Under a racing quadcopter's floor plate hangs a strapped battery pack. Something must lie between them, and the machine also stands on it when the pack is off.

Positions are from the centre of the plate, with y to the tail:

- The pack is 170 g, with a soft base of 75 × 35 mm. It must touch no metal and must not creep under its strap.
- Screw heads, 5.7 mm across and 1.65 mm high, stand at (±15.25, −35), (±15.25, ±15.25) and (±12.25, 27). They must stay open to a hex key.
- Nut flanges, 6.3 mm across and 0.5 mm high, stand at (±4.45, −26.1).
- The plate has a 14 mm hole in its centre, which stays open. It is flat and at least 38 mm wide from y = −34 to 32.
- It must stay on the plate when the pack is changed.
- 1,000 a year, for dry outdoor use.

Grip, a soft seat and height over the screw heads can all come from one sheet of rubber. I take self-adhesive chloroprene rubber, 3 mm thick. It stands 3 − 1.65 = 1.35 mm above the heads, which leaves some height when the strap squeezes it.

A steel-rule die cuts the outline and the openings in one stroke, so the notches add no work. The pad is 35 mm wide, like the pack, and 64 mm long. It steps in round each screw head with about 1.4 mm to spare, so every screw can be undone with the pad in place.

The two nuts at the front lie only 8.9 mm apart. One slot, 7.5 mm wide, goes round both; two separate holes would leave just a 1.4 mm strip of rubber between them. The 14 mm hole matches the plate's. Corners are rounded, mostly to 2 or 3 mm.

CAD program (FreeCAD, mm):

```python
"""Battery pad. Self-adhesive rubber under the bottom plate. The pack's strap passes over the plate, between the spacers that carry the circuit boards."""

import FreeCAD as App
import Part
from FreeCAD import Vector
from math import cos, radians, sin, tan

PAD_T = 3  # the battery pad stands 1.35 above the button heads
FRONT_POST, REAR_POST = (15.25, -35), (12.25, 27)
FRONT_ANGLE, REAR_ANGLE = -39.5, 33
OUTER_HOLE, INNER_HOLE = 70, 84  # an arm's two holes, from the motor axis; the front nuts lie at the inner ones
BOTTOM_VENT_D = 14
PAD_OUTLINE = [  # seat of a 75 x 35 pack, notched round the screw heads
    (0, -34, 0), (11, -34, 2), (11, -30.5, 1), (17.5, -30.5, 2), (17.5, -19.5, 2), (11, -19.5, 3), (11, -11, 3), (17.5, -11, 2),
    (17.5, 11, 2), (11, 11, 3), (11, 20, 2), (8, 23, 2), (8, 30, 2), (0, 30, 0),
]
PAD_SLOT_W = 7.5  # round the front press nuts


def polar(r, angle, origin=(0, 0)):
    return origin[0] + r * cos(radians(angle)), origin[1] + r * sin(radians(angle))


def both_sides(*points):
    return [(side * x, y) for x, y in points for side in (-1, 1)]


def mirrored_x(half):
    """Completes an outline that starts and ends on x = 0."""
    return [c for c in half if c[0] or c[2]] + [(-x, y, r) for x, y, r in reversed(half) if x]


def outline(corners):
    """A face from corners (x, y, radius)."""
    points = [Vector(x, y, 0) for x, y, radius in corners]
    arcs = []
    for i, (x, y, radius) in enumerate(corners):
        corner = points[i]
        to_last = (points[i - 1] - corner).normalize()
        to_next = (points[(i + 1) % len(points)] - corner).normalize()
        half_angle = to_last.getAngle(to_next) / 2
        setback = radius / tan(half_angle)
        middle = (to_last + to_next).normalize() * (radius / sin(half_angle) - radius)
        arcs.append((corner + to_last * setback, corner + middle, corner + to_next * setback))
    edges = []
    for i, arc in enumerate(arcs):
        edges.append(Part.LineSegment(arcs[i - 1][2], arc[0]).toShape())
        edges.append(Part.Arc(*arc).toShape())
    return Part.Face(Part.Wire(edges))


def slot(x, y, width):
    """A face round the centres (-x, y) and (x, y)."""
    r = width / 2
    return Part.Face(Part.Wire([
        Part.LineSegment(Vector(-x, y - r, 0), Vector(x, y - r, 0)).toShape(),
        Part.Arc(Vector(x, y - r, 0), Vector(x + r, y, 0), Vector(x, y + r, 0)).toShape(),
        Part.LineSegment(Vector(x, y + r, 0), Vector(-x, y + r, 0)).toShape(),
        Part.Arc(Vector(-x, y + r, 0), Vector(-x - r, y, 0), Vector(-x, y - r, 0)).toShape(),
    ]))


FRONT_MOTOR = polar(OUTER_HOLE, FRONT_ANGLE, FRONT_POST)
REAR_MOTOR = polar(INNER_HOLE, REAR_ANGLE, REAR_POST)
ARM_SCREWS = both_sides(polar(-INNER_HOLE, FRONT_ANGLE, FRONT_MOTOR), polar(-OUTER_HOLE, REAR_ANGLE, REAR_MOTOR))

x, y = ARM_SCREWS[1]
pad = outline(mirrored_x(PAD_OUTLINE)).extrude(Vector(0, 0, PAD_T))
pad = pad.cut(slot(x, y, PAD_SLOT_W).extrude(Vector(0, 0, PAD_T)))
pad = pad.cut(Part.makeCylinder(BOTTOM_VENT_D / 2, PAD_T))

result = pad
Part.show(result)
```
